Where a wheel axle leaves the hull of a sewer crawler, something must keep water and grit out and 1 bar of nitrogen in. This part holds the sealing there. Datum: the hull's outer face, on the axle's centre line; distances outward.

- Axle: 17 mm, ground, turning at about 50 rpm.
- Hull: 30 mm bore, 3 deep, with a bearing behind it. Round the bore is a recess 34 across and 1.2 deep for a 1.5 mm O-ring, and four M3 threads on a 41 mm circle.
- The wheel's hub turns round the part. Its bore is 48.5 from 0.5 to 7 out, then 35.5 to 18 out, where it closes on the axle. Nothing may touch it.
- Outside: up to 10 m of water, with sand.
- The sealing must be renewable without opening the hull.
- 600 a year.

Pressure comes from either side, so one lip isn't enough. The carrier takes two 17 x 30 x 7 lip seals back to back, one against the water and one against the gas. Both must be of the pressure type, as each may face 1 bar and a plain lip is good for only about 0.5. Its 30 mm bore is 15 deep, which leaves 1 mm between them for grease.

It is turned from 303 stainless bar, as it stands in sewage next to a moving hub. A spigot 2.4 long centres it in the hull and stays clear of the bearing. The 47 mm flange, 3 thick, covers the O-ring and takes four M3 screws.

The outside follows the hub's stepped bore. The nose is 34.5 across and ends 17 out, so it runs with 0.5 mm all round and 1 mm at the end. That narrow, cornered path keeps coarse grit from the outer lip. The nose wall is still 2.25 mm.

With the wheel and hub off, four screws release carrier and seals together.

CAD program (FreeCAD, mm):

```python
"""Seal carrier."""

import FreeCAD as App
import Part
from FreeCAD import Vector
from math import cos, radians, sin

CLEARANCE = {2: 2.4, 2.5: 2.9, 3: 3.4, 4: 4.5, 5: 5.5, 6: 6.6, 8: 9}  # ISO 273 medium
LEAD_IN = 0.5
SLIP = 0.03
END_FLOAT = 0.1  # the axle's end play, by which the spigot is shortened
SEAL_D, SEAL_W, SEAL_FLANGE, SEAL_FLANGE_T, SEAL_NOSE, SEAL_L, SEAL_PILOT, SEAL_PCD = 30, 7, 47, 3, 34.5, 17, 2.5 - END_FLOAT, 41


def ring_of(count, pcd, start=0):
    return [(pcd / 2 * cos(radians(start + 360 * k / count)), pcd / 2 * sin(radians(start + 360 * k / count))) for k in range(count)]


def half_section(points):
    """A half section through (diameter, z) corners; a third number chamfers that corner."""
    corners = [Vector(p[0] / 2, 0, p[1]) for p in points]
    outline = []
    for i, p in enumerate(points):
        corner = corners[i]
        if len(p) > 2:
            for neighbour in (corners[i - 1], corners[(i + 1) % len(corners)]):
                way = neighbour - corner
                outline.append(corner + way * (p[2] / way.Length))
        else:
            outline.append(corner)
    return Part.Face(Part.makePolygon(outline + [outline[0]]))


def turned(*points):
    return half_section(points).revolve(Vector(0, 0, 0), Vector(0, 0, 1), 360)


SEAL_SCREW_SPOTS = ring_of(4, SEAL_PCD, 45)
SEAL_FLOOR = SEAL_L - 2 * SEAL_W - 1


def make_seal_carrier():
    """Holds two 17 x 30 x 7 lip seals back to back, with grease between: one keeps the water out, the other the nitrogen in."""
    carrier = turned((SEAL_D - 4, -SEAL_PILOT), (SEAL_D - SLIP, -SEAL_PILOT, 0.3), (SEAL_D - SLIP, 0), (SEAL_FLANGE, 0), (SEAL_FLANGE, SEAL_FLANGE_T, 0.3),
                     (SEAL_NOSE, SEAL_FLANGE_T), (SEAL_NOSE, SEAL_L, 0.3), (SEAL_D, SEAL_L, LEAD_IN), (SEAL_D, SEAL_FLOOR), (SEAL_D - 4, SEAL_FLOOR))
    holes = [Part.makeCylinder(CLEARANCE[3] / 2, SEAL_FLANGE_T + 2, Vector(x, y, -1)) for x, y in SEAL_SCREW_SPOTS]
    return carrier.cut(holes)


result = make_seal_carrier()
Part.show(result)
```
